At the foot of each of a drone's two legs, a fitting has to hold a 16 mm skid tube at right angles to a 25 mm strut tube. The skid runs through without a break. Measured from its axis, the strut's end stands 12 mm up, and an M3 bolt crosses the strut 24 mm up. A second M3 bolt crosses the skid on its axis, parallel to the first and square to the skid. In a firm landing the ground pushes up with 340 N on each end of the skid, 183 mm from the strut. Neither joint may work loose or rattle. It stands in wet grass and is lifted with the leg in flight. 200 a year.

Both tubes are bonded, since adhesive leaves no play, and each bolt holds the angle and backs the bond. So the tee is two bored seats in one block of 6061, milled in three set-ups and anodised.

The skid's sleeve is 44 mm long and 21 mm across, which leaves 2.4 mm round a 16.15 mm bore, and 1.9 at its flats. The strut's socket is 24 mm deep and 29 mm across, with 1.9 mm round a 25.15 mm bore, and 1.4 at its flats. The 0.15 mm leaves room for the tubes' tolerance and a film of glue. Flats 20 and 28 mm apart give the bolt heads and nuts a square seat. A saddle with 3.2 mm radii carries the landing load from the sleeve's flanks to the socket. Along the skid, the socket's wall still meets the sleeve's crown in a sharp corner, 14.5 mm from the strut's axis. A landing bends the sleeve there with 340 N x 168.5 mm = 57 N m, which presses the corner shut at a nominal 97 MPa; 6061-T6 yields at 276. A 14 mm hole joins the two bores, but the unbroken skid shuts it, so on its own it would leave the water that seeps in past the strut's bolt standing in the strut. A 2.5 mm drain therefore runs through both flanks, in line with the strut's axis, parallel to the bolts and 6 mm above the skid's axis. It opens into the 14 mm hole on each side of the skid, 0.7 mm above that hole's lowest point, and passes 1.6 mm above the nut of the skid's bolt. It must be kept free of glue when the skid and the strut are bonded.

The model, in CadQuery:

```python
"""Tee. The skid lies along y; the strut stands on z."""

import cadquery as cq

M3_CLOSE = 3.1
LEAD_IN = 0.4
TUBE_FIT = 0.15  # drawn tube strays 0.08, and both faces are anodised
KNUCKLE_D = 29
KNUCKLE_FLATS = 28
STRUT_D = 25
SKID_D = 16
TEE_TOP, TEE_FLOOR, TEE_BOLT, TEE_SLEEVE_D, TEE_FLATS, TEE_SLEEVE_L, TEE_BLEND, TEE_DRAIN_D = 36, 12, 24, 21, 20, 44, 3.2, 14
FLANK_DRAIN_D, FLANK_DRAIN_Z = 2.5, 6  # lets the water out beside the skid, which shuts the hole between the bores

r, half = TEE_SLEEVE_D / 2, TEE_FLATS / 2

# the skid's sleeve, with flats for its bolt
sleeve = (
    cq.Workplane("XZ")
    .circle(r)
    .extrude(TEE_SLEEVE_L / 2, both=True)
    .intersect(cq.Workplane("XY").box(TEE_FLATS, TEE_SLEEVE_L + 1, TEE_SLEEVE_D + 1))
)

# saddle
saddle = (
    cq.Workplane("XZ")
    .lineTo(half, 0)
    .lineTo(half, r - TEE_BLEND)
    .tangentArcPoint((half + TEE_BLEND, r), relative=False)
    .lineTo(0, r)
    .mirrorY()
    .extrude(KNUCKLE_D / 2, both=True)
)

# the strut's socket
socket = (
    cq.Workplane("XY", origin=(0, 0, r))
    .circle(KNUCKLE_D / 2)
    .extrude(TEE_TOP - r)
    .intersect(cq.Workplane("XY").box(KNUCKLE_FLATS, KNUCKLE_D + 1, 2 * TEE_TOP + 1))
)

bolts = (
    cq.Workplane("YZ")
    .pushPoints([(0, TEE_BOLT), (0, 0)])
    .circle(M3_CLOSE / 2)
    .extrude(KNUCKLE_D, both=True)
)

# drain, to be kept free of glue
flank_drain = (
    cq.Workplane("YZ")
    .center(0, FLANK_DRAIN_Z)
    .circle(FLANK_DRAIN_D / 2)
    .extrude(KNUCKLE_D, both=True)
)

result = (
    sleeve.union(saddle)
    .union(socket)
    .cut(bolts)
    .cut(flank_drain)
    .faces(">Z")
    .workplane(origin=(0, 0, 0))
    .cboreHole(TEE_DRAIN_D, STRUT_D + TUBE_FIT, TEE_TOP - TEE_FLOOR, depth=TEE_TOP)
    .faces(">Y")
    .workplane(origin=(0, 0, 0))
    .hole(SKID_D + TUBE_FIT)
    .faces(">Z")
    .edges("%CIRCLE")
    .edges(cq.selectors.RadiusNthSelector(0))
    .chamfer(LEAD_IN)
    .faces("<Y or >Y")
    .edges("%CIRCLE")
    .edges(cq.selectors.RadiusNthSelector(0))
    .chamfer(LEAD_IN)
)
```
